- **Job:** carries the rear edge of a bench seat that is also a lid, covers the gap behind it, and keeps the seat's rainwater out of the box.
- **Datum:** centre of a 30 mm square steel beam; y rearward, z up.
- **Beam:** two M5 rivet nuts in its front face at x ±40, heads 1 mm proud.
- **Seat:** underside at z 19, falling 1° rearward. It turns about y 12, z 39, and its rear edge sweeps an 18 mm radius.
- **Rear wall:** top edge from y 107 to 120 at z −16, leaning 3.5° forward; the rail must cap it.
- **Backrest uprights:** beyond x ±553, from y 65 to 104.
- **Side frames:** faces at x ±594, with trays for water from the rail's ends. Just in front of the beam, the trays reach in to x ±569 and up to z 14.
- **Load:** 1,200 N, up to 2,400 N if both sitters slump back.
- **Quantity and climate:** 40,000 a year; −20 to 50 °C.

One PP injection moulding does all three jobs. Its ledge lies directly on the beam, only about 4 mm thick under the seat, so sitters press it and do not bend it.

Behind the ledge runs a gutter 14 mm wide. Two spouts, 20 mm wide and falling 4°, carry its water out through the eave over the rear wall. The strip behind the gutter starts 20 mm from the seat's axis, clear of the 18 mm sweep. Twelve ribs stand on the wall and grip its top edge.

The rail is 1,183 mm long. At 0.13 mm per metre and degree it grows 2.3 mm at each end between 20 and 50 °C, and 2.5 mm is free. It is therefore screwed only near its middle. The two holes take steel sleeves, so that PP creep cannot loosen the screws.

Notches clear the uprights. Mould slides at front and rear form the spouts and screw holes.

The part in FreeCAD (millimetres):

```python
"""Rear rail. A ledge for the seat on the beam, a gutter under the seat's edge, the strip behind it, and an eave over the rear wall."""

from math import cos, radians, sin, tan

import FreeCAD as App
import Part
from FreeCAD import Vector

WALL = 3  # moulded wall
DRAFT = 0.6
LEAN = 3.5  # legs and long walls lean inward
SEAT_FALL = 1
GAP = 0.3  # play between mouldings
FIT = 0.2  # play on each side of a tube, tongue or shaft in its socket
GROWTH = 2.5  # steel tubes tie the two ends; the long plastic pieces have this room at each end for sun and scatter
TAPER, SLOPE = tan(radians(DRAFT)), tan(radians(LEAN))
BOLT_HEAD_D = 9.5
NUT_HEAD_H = 1
SLEEVE_D = 7
SLEEVE_L = 3
LEG_X = 594
FOOT_Y = 305
REBATE_X = 41
CELL_LOW = 366.6
PLANK_T = 16
PLANK_PITCH = 91
PLANK_GAP = 5
NECK = 3
PLANKS = 3
WALL_SET, WALL_FOOT, WALL_TONGUE = 14, 11, 18  # plank faces behind the legs' faces; neck below and above
END_U = REBATE_X - PLANK_T - GAP
END_X = LEG_X + END_U  # the floor ends here
WALL_H = WALL_FOOT + PLANKS * PLANK_PITCH - PLANK_GAP + WALL_TONGUE
FLOOR_TOP = 70
WALL_Y = FOOT_Y - FLOOR_TOP * SLOPE - WALL_SET
CAP_LOW = 285
RUNNEL_X, RUNNEL_FLOOR, NOSE_X = 574, 2.5, 565  # the rail has a runnel under each end of the seat, and no nose over the side frames' trays
HINGE_Y, HINGE_Z = 158, 420.5
LID_LOW = -20
STRIP = ((32, 48), (95, 37))  # front and rear edge of the strip behind the seat, from the beam's centre
EAVE_H, NOSE_H, REAR_RIBS, REAR_RIB_PITCH = 328, 29, 12, 96
GUTTER_W, GUTTER_LOW, SPOUT_X, SPOUT_W, SPOUT_FALL = 14, 7, 288, 20, 4  # rain from the seat leaves through the eave
BEAM = 30
BEAM_Y = 146
BEAM_Z = CELL_LOW + BEAM / 2
BEAM_SCREW_XS = (-40, 40)
KNEE_Y = 202
KNEE_Z = 582
UPRIGHT_X = 553
UPRIGHT_D = 37


def seat_z(y, level=LID_LOW):
    """Height of the shut lid's underside, or of another of its levels."""
    return HINGE_Z + level - (y - HINGE_Y) * tan(radians(SEAT_FALL))


def upright_y(z):
    """Front face of an upright below its knee."""
    return KNEE_Y + (KNEE_Z - z) * SLOPE


def spaced(half, count):
    return [half * (2 * k / count - 1) for k in range(count + 1)]


def profile(points):
    """A outline in y and z, extruded over the whole length."""
    corners = [Vector(-LEG_X, y, z) for y, z in points]
    return Part.Face(Part.makePolygon(corners + corners[:1])).extrude(Vector(2 * LEG_X, 0, 0))


def drafted(plane, level, rects, depth, angle=DRAFT):
    """Extrudes rectangles (a0, a1, b0, b1) from a plane, XY along z or XZ along y; they narrow on their way, or widen if the angle is negative."""
    grow = -abs(depth) * tan(radians(angle))
    (low, g0), (high, g1) = sorted([(level, 0), (level + depth, grow)])
    solids = []
    for a0, a1, b0, b1 in rects:
        a0, a1 = sorted((a0, a1))
        if plane == "XY":
            b0, b1 = -b0, -b1
        b0, b1 = sorted((b0, b1))
        wedge = Part.makeWedge(a0 - g0, low, b0 - g0, b0 - g1, a0 - g1,
                               a1 + g0, high, b1 + g0, b1 + g1, a1 + g1)
        if plane == "XY":  # a wedge grows along y; stand it up
            wedge.rotate(Vector(0, 0, 0), Vector(1, 0, 0), 90)
        solids.append(wedge)
    return Part.makeCompound(solids)


REAR_END = LEG_X - GROWTH


def rear_wall(d, h):
    """A point of the leaning rear wall, from the beam's centre."""
    lean = radians(LEAN)
    y = WALL_Y - d * cos(lean) - h * sin(lean)
    z = FLOOR_TOP - d * sin(lean) + h * cos(lean)
    return y - BEAM_Y, z - BEAM_Z


def rear_rail_underside():
    (y0, z0), (y1, z1) = STRIP
    nose, back, low = -BEAM / 2 - NUT_HEAD_H, BEAM / 2 + GAP, GUTTER_LOW - WALL
    return [*[(nose - 0.02 + z * TAPER, z) for z in (BEAM / 2 - NOSE_H, BEAM / 2)], (back, BEAM / 2), (back + 0.2, low), (y0 + WALL, low),
            (y0 + WALL + 0.6, z0 - WALL - 0.4), (y1 - 1, z1 - WALL), rear_wall(NECK - FIT, EAVE_H - 1.5), rear_wall(NECK - FIT, CAP_LOW)]


def rear_rail_holes():
    """In the middle, so that the rail is free to grow along the beam; each sleeve stands proud of a spot face."""
    bores = [(SLEEVE_D - 0.1, BEAM / 2), (BOLT_HEAD_D + 1, BEAM / 2 + NUT_HEAD_H + SLEEVE_L - FIT)]
    return [Part.makeCone(d / 2, d / 2 + 60 * TAPER, 60, Vector(x, -depth, 0), Vector(0, -1, 0))
            for d, depth in bores for x in BEAM_SCREW_XS]


def rear_nose_cuts():
    return drafted("XY", BEAM / 2, [(side * NOSE_X, side * END_X, -BEAM + 8, 0) for side in (-1, 1)], -BEAM, -DRAFT)


def spout_floor(y):
    return GUTTER_LOW - (y - STRIP[0][0]) * tan(radians(SPOUT_FALL))


def spout_room(way):
    """The passages from the gutter through the eave: their upper half opens to the front (-1), their lower half to the rear (1)."""
    (y0, z0), (step, ridge, eave) = STRIP[0], rear_rail_underside()[5:8]
    level, slope = BEAM / 2 + WALL, (ridge[1] - eave[1]) / (eave[0] - ridge[0])
    meet = (ridge[1] + slope * ridge[0] - level) / (slope + TAPER)
    fore, start, end, aft = [(y, level + y * TAPER) for y in (-100, y0 - 1, meet, 200)]
    upper = [fore, end, ridge, step, (fore[0], z0 - 2)]
    lower = [*[(y, spout_floor(y)) for y in (start[0], aft[0])], aft, start]
    outlines = [(x - SPOUT_W / 2, x + SPOUT_W / 2, -20, z0) for x in (-SPOUT_X, SPOUT_X)]
    room = drafted("XZ", start[0] if way > 0 else eave[0], outlines, way * 170, -DRAFT)
    return room.common(profile(lower if way > 0 else upper))


(y0, z0), (y1, z1) = STRIP
under, nose = rear_rail_underside(), -BEAM / 2 - NUT_HEAD_H - WALL
ledge = [(y, seat_z(y + BEAM_Y) - BEAM_Z) for y in (y0 + 0.15, nose + 0.2)]
top = [rear_wall(-0.4, CAP_LOW), rear_wall(-0.4, EAVE_H), (y1, z1), (y0 + 2, z0), (y0 + 0.5, z0 - 1.5), *ledge, (nose - 0.1, under[0][1])]
grip_y, grip_z = rear_wall(PLANK_T + FIT, WALL_H)
roof = [rear_wall(1, EAVE_H - 1), (y1, z1 - 1.5), (y0 + 2, z0 - 2)]
rail = profile([*under, *top])

# ribs that stand on the rear wall and grip its tongue
xs = spaced((REAR_RIBS - 1) * REAR_RIB_PITCH / 2, REAR_RIBS - 1)
outline = [(BEAM / 2 + 0.9, -4), (grip_y - 10, grip_z - 11), (grip_y - 0.2, grip_z - 11), (grip_y, grip_z), rear_wall(1, WALL_H),
           *roof, (y0 + 2, GUTTER_LOW), (BEAM / 2 + 0.7, GUTTER_LOW)]
ribs = drafted("XY", z0, [(x - 1.5, x + 1.5, 0, 130) for x in xs], -80).common(profile(outline))
rail = rail.fuse(ribs)

# two spouts, the gutter and the runnels
half, eave = SPOUT_W / 2 + WALL + 0.6, rear_wall(1, WALL_H + 8)[0]
spouts = drafted("XY", z0, [(x - half, x + half, 0, 130) for x in (-SPOUT_X, SPOUT_X)], -60)
spouts = spouts.common(profile([*[(y, spout_floor(y) - WALL) for y in (y0 + 2, eave)], *roof]))
rail = rail.fuse(spouts)
rail = rail.cut(drafted("XY", GUTTER_LOW, [(WALL + 1 - REAR_END, REAR_END - WALL - 1, y0 - GUTTER_W, y0)], BEAM / 2, -DRAFT))
runnels = [(side * RUNNEL_X, side * (REAR_END - 2.5), nose - 1, y0 - 1) for side in (-1, 1)]
rail = rail.cut(drafted("XY", BEAM / 2 + RUNNEL_FLOOR, runnels, 5, -DRAFT))
rail = rail.cut(spout_room(-1)).cut(spout_room(1)).cut(rear_nose_cuts())
rail = rail.common(drafted("XY", -30, [(-REAR_END, REAR_END, -50, 150)], 100))

# notches for the uprights
notch = (upright_y(BEAM_Z + z0) - GAP - BEAM_Y, upright_y(BEAM_Z + 20) + UPRIGHT_D + GAP - BEAM_Y)
rail = rail.cut(drafted("XY", BEAM / 2, [(side * (UPRIGHT_X - GROWTH), side * END_X, *notch) for side in (-1, 1)], 40, -DRAFT))
for hole in rear_rail_holes():
    rail = rail.cut(hole)

result = rail.removeSplitter()
Part.show(result)
```
